- Feeds current to hot wires that may be set anywhere along 6.6 m of a steel bar on a foam cutter.
- Five equal lengths are welded end to end into one run; this is one length, 1,320 mm.
- Brass claws, rounded inside to 25.4 mm and open below to clear the insulators, slide along it and are clamped by a thumb screw. They must pass every fixing.
- It rests on insulators with M6 threads, 330 mm each side of its middle. M6 screws with 10 mm heads go in from above.
- A cable lug is fixed under one end of the run by an M6 screw, 600 mm from the middle of the last length.
- Current: up to 57 A at 40 V. Each wire pulls with 20 N.
- The run must be free to grow with heat and shrink at its welds.
- 600 a year.

The claws need a smooth 25 mm round, so no screw head may stand proud. A tube solves this: the heads sit inside it. Each fixing has an 11 mm opening in the upper wall for the head and a 6.6 mm one in the lower wall for the thread. The beads of the four welds would stop the claws too, which have only 0.4 mm of play, so they must be ground flush with the tube.

6063-T6 tube, 25 x 3 mm, has 207 mm² of metal. Over 6.6 m that is about 1 milliohm, so 57 A loses 0.06 V of 40 V. Wires at both ends of the run heat alike.

At ±330 mm the openings are slots with 5 mm of play each way. Aluminium outgrows the steel bar by about 3 mm over the run for a 40 degree rise, and the rest of the play takes up weld shrinkage. The lug's fixing at 600 mm moves with the tube, so its openings are round.

All five lengths get the same pattern, lug holes included, so any of them can be the last. The tube stays bare, because paint would break the contact with the claws.

The part in FreeCAD (millimetres):

```python
"""Conductor."""

import FreeCAD as App
import Part
from FreeCAD import Vector

X, Y, Z = Vector(1, 0, 0), Vector(0, 1, 0), Vector(0, 0, 1)
CLEAR = {4: 4.5, 5: 5.5, 6: 6.6, 8: 9, 10: 11, 12: 13}  # clearance holes; a hole at a thread's own size is tapped
BAR_WALL = 3
CONDUCTOR_D = 25
CONDUCTOR = 1320
CONDUCTOR_LUG, HEAD_HOLE = 600, 11  # screws sit inside the tube, so that the claws pass over them
CONDUCTOR_SLOTS, CONDUCTOR_PLAY = (-CONDUCTOR / 4, CONDUCTOR / 4), 5  # slots take up the welds' shrinkage and the aluminium's growth


def holes(d, depth, spots):
    """Holes that reach depth each way from their spots."""
    return [Part.makeCylinder(d / 2, 2 * depth, spot - Z * depth, Z) for spot in spots]


def slots(d, play, depth, spots):
    """Holes in which a screw can be set by play each way."""
    r = d / 2
    a, b = Vector(r, -play, -depth), Vector(r, play, -depth)
    c, e = Vector(-r, play, -depth), Vector(-r, -play, -depth)
    outline = Part.Wire([
        Part.LineSegment(a, b).toShape(),
        Part.Arc(b, Vector(0, play + r, -depth), c).toShape(),
        Part.LineSegment(c, e).toShape(),
        Part.Arc(e, Vector(0, -play - r, -depth), a).toShape(),
    ])
    slot = Part.Face(outline).extrude(Z * (2 * depth))
    return [slot.translated(spot) for spot in spots]


start = Vector(0, -CONDUCTOR / 2, 0)
tube = Part.makeCylinder(CONDUCTOR_D / 2, CONDUCTOR, start, Y)
tube = tube.cut(Part.makeCylinder(CONDUCTOR_D / 2 - BAR_WALL, CONDUCTOR, start, Y))
for d, depth in ((HEAD_HOLE, CONDUCTOR_D - BAR_WALL), (CLEAR[6], CONDUCTOR_D + 1)):
    cutters = slots(d, CONDUCTOR_PLAY, depth, [Vector(0, y, CONDUCTOR_D / 2) for y in CONDUCTOR_SLOTS])
    cutters += holes(d, depth, [Vector(0, CONDUCTOR_LUG, CONDUCTOR_D / 2)])
    for cutter in cutters:
        tube = tube.cut(cutter).removeSplitter()

result = tube
Part.show(result)
```
